A screwdriving machine's work table travels 410 mm over a slotted deck. This part joins the table to the guide and belt below.

Datum: deck top, slot's middle, midway between the two rail blocks.

- Slot: 72 mm wide. Kerbs beside it are 4.8 mm high; dropped screws have 5.6 mm heads.
- Rail blocks: tops 8 mm below the deck, 64 mm apart, 8 mm left of the middle; M4 threads 26 × 26 mm.
- Belt clamp: same level, 16.2 mm right; two M4 threads 9 mm apart.
- Table risers: undersides 15 mm up, 55 mm to either side, centred 54 mm forward; M5 screws 60 mm apart.
- A fixed cover's skirts end 17 mm up.
- Buffers meet it 63 mm forward and 85 mm back, 8 mm up. The front one's block is 82 mm wide.
- Home flag: left side, 73 mm back, M3.
- Load: 78 N fixture, 83 N push.
- 600 a year.

Everything that moves the table meets in this part, so its faces must be parallel. It is milled from 6061-T6 bar and anodised. The block seats and the wings' undersides are cut in one set-up.

The body is 64 mm wide and runs in the slot with 4 mm on each side. At 23 mm thick it spans from the blocks to the risers. Its plain end faces take the buffers.

Two wings carry the risers outside the cover. Their undersides lie 6.5 mm above the deck, which clears the kerbs by 1.7 mm and a dropped screw's head by 0.9 mm. Their tops pass 2 mm under the cover's skirts. That leaves 8.5 mm of metal, all of it used by the M5 threads.

The table sits forward of the blocks, so the wings run on as a fork, 36 mm past the body. The fork is 92 mm wide inside and straddles the 82 mm stop block with 5 mm on each side.

The model, in FreeCAD:

```python
"""Saddle. y runs to the rear, and its zero lies 159 forward of the brief's datum; x and z start at the datum."""

import math
import FreeCAD as App
import Part
from FreeCAD import Vector

LEFT = Vector(-1, 0, 0)
UP = Vector(0, 0, 1)
SKIN = 1.21
PITCH = {3: 0.5, 4: 0.7, 5: 0.8, 6: 1, 8: 1.25}
CLEARANCE = {3: 3.4, 4: 4.5, 5: 5.5, 6: 6.6, 8: 9}
COUNTERBORE = {3: 6.5, 4: 8, 5: 9, 6: 11, 8: 14}


def grid(xs, ys, zs):
    """Every point with these coordinates; a plain number stands for one."""
    xs, ys, zs = [v if isinstance(v, (list, tuple)) else [v] for v in (xs, ys, zs)]
    return [Vector(x, y, z) for x in xs for y in ys for z in zs]


def pair(half, middle=0):
    return (middle - half, middle + half)


RAIL_TOP, RAIL_ALONG, RAIL_ACROSS = 28, 26, 26
BELT_PITCH = 3
BELT_BACK = 0.8
PULLEY_TEETH = 24
PULLEY_R = PULLEY_TEETH * BELT_PITCH / (2 * math.pi)
DRIVE_WALL = 8  # the wall that carries motor and idler
CLAMP_T = 9
CLAMP_MID = BELT_BACK + CLAMP_T / 2
SENSOR_H = 12
FLAG_L = 38
FLAG_HOLES = (4, 11)
Y_POSE = 54
Y_COVER_HALF = 44
TABLE_Y = 105
BED_UNDER = -44
BED_FLOOR = BED_UNDER + DRIVE_WALL
Y_RAIL_X = -8
Y_BELT_X = 33
SADDLE_HALF, SADDLE_Y, SADDLE_Z = 32, (96, 244), (BED_FLOOR + RAIL_TOP, 15)
WING_HALF, WING_Z, RISER_T, RISER_L = 60, 6.5, 10, 90  # the wings pass over the bed's screws, the kerbs and a dropped screw
RISER_X = WING_HALF - RISER_T / 2
Y_CLAMP_Y = TABLE_Y + Y_POSE
Y_BLOCKS = pair(32, Y_CLAMP_Y)
Y_FLAG_Y = SADDLE_Y[1] - 12
Y_FLAG_Z = BED_FLOOR + SENSOR_H / 2 + FLAG_L

# Screw patterns: points, way, d, length, grip
SADDLE_FIX = ([p for y in Y_BLOCKS for p in grid(pair(RAIL_ACROSS / 2, Y_RAIL_X), pair(RAIL_ALONG / 2, y), SADDLE_Z[0])], UP, 4, 20, 15.5)
Y_CLAMP_FIX = (grid(Y_BELT_X - PULLEY_R - CLAMP_MID, pair(4.5, Y_CLAMP_Y), SADDLE_Z[0]), UP, 4, 25, 15.5)
Y_FLAG_FIX = (grid(-SADDLE_HALF, Y_FLAG_Y, [Y_FLAG_Z - h for h in FLAG_HOLES]), LEFT, 3, 6, SKIN)
TABLE_FIX = (grid(pair(RISER_X), pair(30, TABLE_Y), SADDLE_Z[1]), UP, 5, 30, 21.8)


def outline(corners, z):
    """A face through square corners (u, v) or (u, v, radius)."""
    points = [Vector(c[0], c[1], z) for c in corners]
    bends = []
    for i, p in enumerate(points):
        if len(corners[i]) == 3:
            radius = corners[i][2]
            back = (points[i - 1] - p).normalize()
            on = (points[(i + 1) % len(points)] - p).normalize()
            middle = p + (back + on) * (radius * (1 - math.sqrt(0.5)))
            bends.append((p + back * radius, middle, p + on * radius))
        else:
            bends.append((p,))
    edges = []
    for i, bend in enumerate(bends):
        edges.append(Part.LineSegment(bends[i - 1][-1], bend[0]).toShape())
        if len(bend) == 3:
            edges.append(Part.Arc(*bend).toShape())
    return Part.Face(Part.Wire(edges))


def both_halves(corners):
    """An outline that is symmetric about u = 0, from its right half."""
    return corners + [(-c[0], *c[1:]) for c in reversed(corners)]


def drill(points, way, d, depth):
    return [Part.makeCylinder(d / 2, depth, p, way) for p in points]


def tapped(fix, through=None):
    """The threads of a screw pattern: through a wall, or blind with room under the tip."""
    points, way, d, length, grip = fix
    into = way * -1
    depth = through or math.ceil(length - grip + 1.5 * PITCH[d])
    holes = drill(points, into, d, depth)
    if not through:
        holes += drill(points, into, round(d - PITCH[d], 1), depth + 2 * PITCH[d])
    return holes


def cleared(fix, thick):
    """The clearance holes of a screw pattern; the heads are sunk where the piece is thicker than the grip."""
    points, way, d, length, grip = fix
    seats = [p + way * grip for p in points]
    return drill(points, way, CLEARANCE[d], grip) + drill(seats, way, COUNTERBORE[d], thick - grip)


saddle = Part.makeBox(2 * SADDLE_HALF, SADDLE_Y[1] - SADDLE_Y[0], SADDLE_Z[1] - SADDLE_Z[0], Vector(-SADDLE_HALF, SADDLE_Y[0], SADDLE_Z[0]))
(front, rear), fork = pair(RISER_L / 2, TABLE_Y), Y_COVER_HALF + 2  # the wings reach forward, past the end block
wings = outline(both_halves([(fork, SADDLE_Y[0], 10), (fork, front), (WING_HALF, front), (WING_HALF, rear), (SADDLE_HALF, rear, 5), (SADDLE_HALF, rear + 10)]), WING_Z)
saddle = saddle.fuse(wings.extrude(Vector(0, 0, SADDLE_Z[1] - WING_Z))).removeSplitter()

holes = []
for fix in (SADDLE_FIX, Y_CLAMP_FIX):
    holes += cleared(fix, SADDLE_Z[1] - SADDLE_Z[0])
holes += tapped(TABLE_FIX, SADDLE_Z[1] - WING_Z)
holes += tapped(Y_FLAG_FIX)

result = saddle.cut(holes).removeSplitter()
Part.show(result)
```
